Design the tube of a hydropneumatic cylinder that balances a robot arm. Oil in front of the piston pulls the rod in; the room behind the piston holds air.

Measured from the tube's rear end:
- It is welded to a flat face 80 × 80 on the rear eye, at 0.
- At 364 it enters a steel manifold, is welded there, and ends against a shoulder at 374. The manifold is bored to suit, up to 80.
- The piston runs in a bore of 60 with a polyurethane cup seal and two guide bands. It is put in from the front. Its rear face comes as near as 13, and its seal works between 41 and 270.

Pressure reaches 260 bar. The cylinder lies roughly level, in a hall with damp air. 150 a year.

Pressure sets the wall. With 75 outside and 60 inside, 260 bar gives a hoop stress of 26 × (75² + 60²) / (75² − 60²) = 118 MPa at the bore. The end pull, about 48 kN on 1,590 mm², adds 30 MPa lengthwise. S355 carries both with a margin of more than two and can be welded to eye and manifold without special care.

The tube is sawn to 374 from cylinder tube, which is bought with its bore honed to H8 for the seal. Nothing outside needs turning.

The seal must enter without being cut, so the front mouth opens in a 20° cone 4 deep. Behind the piston air has to come and go, and any oil that creeps past should show. A 3 mm hole on the underside, 20 from the rear end, does both; the seal never gets closer than 41, so it does not cross the hole's edge.

The part in FreeCAD (millimetres):

```python
"""Barrel, standing on its rear end at z = 0; -Y is the underside once it lies in the robot."""

import math
import FreeCAD as App
import Part
from FreeCAD import Vector

SEAL_LEAD, SEAL_LEAD_ANGLE = 4, 20
BORE_D = 60
BARREL_D = 75
BARREL_FROM = 76
BARREL_TO = 450
VENT_D, VENT_AT = 3, 20


def seal_cone(d):
    """(radius, height) from the bore out to its mouth."""
    return [(d / 2, -SEAL_LEAD), (d / 2 + SEAL_LEAD * math.tan(math.radians(SEAL_LEAD_ANGLE)), 0)]


def barrel_vent():
    """Lets the room behind the piston breathe and drain; the seal never reaches it."""
    return Part.makeCylinder(VENT_D / 2, 10 + 1, Vector(0, -BARREL_D / 2 - 1, VENT_AT), Vector(0, 1, 0))


length = BARREL_TO - BARREL_FROM
barrel = Part.makeCylinder(BARREL_D / 2, length)
barrel = barrel.cut(Part.makeCylinder(BORE_D / 2, length))
barrel = barrel.cut(barrel_vent())

(bore_r, bottom), (mouth_r, top) = seal_cone(BORE_D)
barrel = barrel.cut(Part.makeCone(bore_r, mouth_r, top - bottom, Vector(0, 0, length + bottom)))

result = barrel
Part.show(result)
```
